A servo's output arm turns shaft torque into the pull of a pushrod: 31 N sideways at 17 mm from the axis, with 1.5 mm rod ends that the owner may also hook in at several places down to about 8 mm. It fits a 25-tooth spline of 5.9 mm, free for 3.2 mm below the shaft's end, without play, and is held by a 2.6 mm screw with a head 5.6 mm across and 1.8 mm high. A fixed collar lies 3.2 mm below the shaft's end, the whole may rise 5 mm above it, and an arm must be settable within 1.5° of square to the rod; 30,000 a year.

One spline tooth is 14.4°, far too coarse for the setting asked. Six arms at 60° share no factor with 25 teeth, so choosing another arm gives steps of 360 / 150 = 2.4°, within 1.2° of any angle.

The horn is moulded in PA6-GF30. Each arm is 2.5 mm thick, tapers outward and has holes at 7.7, 10.8, 13.9 and 17.0 mm. At the innermost hole the arm is 8.3 mm wide and bends with 31 x 9.3 = 288 N mm, about 10 MPa. The holes are 1.6 mm, which gives the rod ends 0.1 mm of clearance; at 1.5 mm, the size of the rod ends themselves, these would have none to enter and turn.

The socket is 0.02 mm smaller than the spline on the diameter, which takes out the play; the screw draws the horn home. The hub reaches 2.9 mm down and clears the collar by 0.3 mm. The screw head sits in a 6.2 mm well on a 1.2 mm web, so it ends level with the raised ring, 3 mm above the shaft's end.

CAD program (CadQuery, mm):

```python
"""Horn. Six tapered arms; z = 0 is their underside, where the shaft ends."""

import math
import cadquery as cq

SPLINE_TEETH, SPLINE_D, SPLINE_DEPTH = 25, 5.9, 0.3  # 25-tooth servo spline
SPLINE_GRIP = 0.02  # the horn's socket is so much smaller, on the diameter
ARMS = 6
HORN_T = 2.5
ARM_REACH, ARM_TIP_R, ARM_ROOT_R = 19.9, 2.55, 8.4
HOLES, HOLE_D, HOLE_R, HOLE_PITCH = 4, 1.6, 7.7, 3.1  # 1.5 mm rod ends turn in them
RING_D, RING_H, WELL_D, HORN_WEB = 11.2, 0.5, 6.2, 1.2
HUB_D, HUB_L = 8.6, 2.9
HORN_SCREW_D = 2.6


def polar(r, degrees):
    return r * math.cos(math.radians(degrees)), r * math.sin(math.radians(degrees))


def rings(body, *heights):
    """The whole circles around the axis among a piece's edges at the given heights."""
    return body.edges().filter(lambda edge: any((edge.Center() - cq.Vector(0, 0, z)).Length < 0.01 for z in heights))


def cone(bottom_r, top_r, height, z):
    """A cone around the axis that stands on the height z."""
    return cq.Workplane(obj=cq.Solid.makeCone(bottom_r, top_r, height, cq.Vector(0, 0, z)))


def spline_outline(play=0.0):
    pitch, tip, root = 360 / SPLINE_TEETH, SPLINE_D / 2 + play, SPLINE_D / 2 - SPLINE_DEPTH + play
    tooth = [(root, -0.4), (tip, -0.1), (tip, 0.1), (root, 0.4)]
    points = [polar(r, (k + part) * pitch) for k in range(SPLINE_TEETH) for r, part in tooth]
    return cq.Workplane("XY").polyline(points).close()


HORN_HOLES = [polar(HOLE_R + n * HOLE_PITCH, k * 360 / ARMS) for k in range(ARMS) for n in range(HOLES)]

step, tip_x = 360 / ARMS, ARM_REACH - ARM_TIP_R
root_x, root_y = polar(ARM_ROOT_R, step / 2)
flank = math.degrees(math.atan2(root_y, root_x - tip_x) - math.acos(ARM_TIP_R / math.hypot(root_x - tip_x, root_y)))
x, y = polar(ARM_TIP_R, flank)
tangent_r, tangent_angle = math.hypot(tip_x + x, y), math.degrees(math.atan2(y, tip_x + x))

star = cq.Workplane("XY").moveTo(*polar(ARM_ROOT_R, -step / 2))
for k in range(ARMS):
    star = star.lineTo(*polar(tangent_r, k * step - tangent_angle))
    star = star.threePointArc(polar(ARM_REACH, k * step), polar(tangent_r, k * step + tangent_angle))
    if k < ARMS - 1:
        star = star.lineTo(*polar(ARM_ROOT_R, (k + 0.5) * step))

horn = star.close().extrude(HORN_T)
horn = horn.edges("|Z").filter(lambda e: math.hypot(e.Center().x, e.Center().y) < ARM_ROOT_R + 0.1).fillet(0.4)
horn = horn.faces(">Z").edges().fillet(0.25)

horn = horn.union(cone(RING_D / 2 + 0.03, RING_D / 2 - 0.03, RING_H, HORN_T))
horn = horn.union(cone(HUB_D / 2, HUB_D / 2 + 0.05, HUB_L, -HUB_L))
horn = rings(horn, 0).fillet(0.6)

horn = horn.cut(cone(WELL_D / 2 - 0.05, WELL_D / 2, HORN_T + RING_H - HORN_WEB, HORN_WEB))
horn = rings(horn, HORN_WEB, HORN_T + RING_H).fillet(0.2)

horn = horn.cut(spline_outline(-SPLINE_GRIP / 2).extrude(-HUB_L))
horn = horn.cut(cone(SPLINE_D / 2 + 0.1, SPLINE_D / 2 - 0.4, 0.5, -HUB_L))
horn = horn.cut(cq.Workplane("XY").circle(HORN_SCREW_D / 2 + 0.1).extrude(HORN_T))
horn = horn.cut(cq.Workplane("XY").pushPoints(HORN_HOLES).circle(HOLE_D / 2).extrude(HORN_T))

result = horn
```
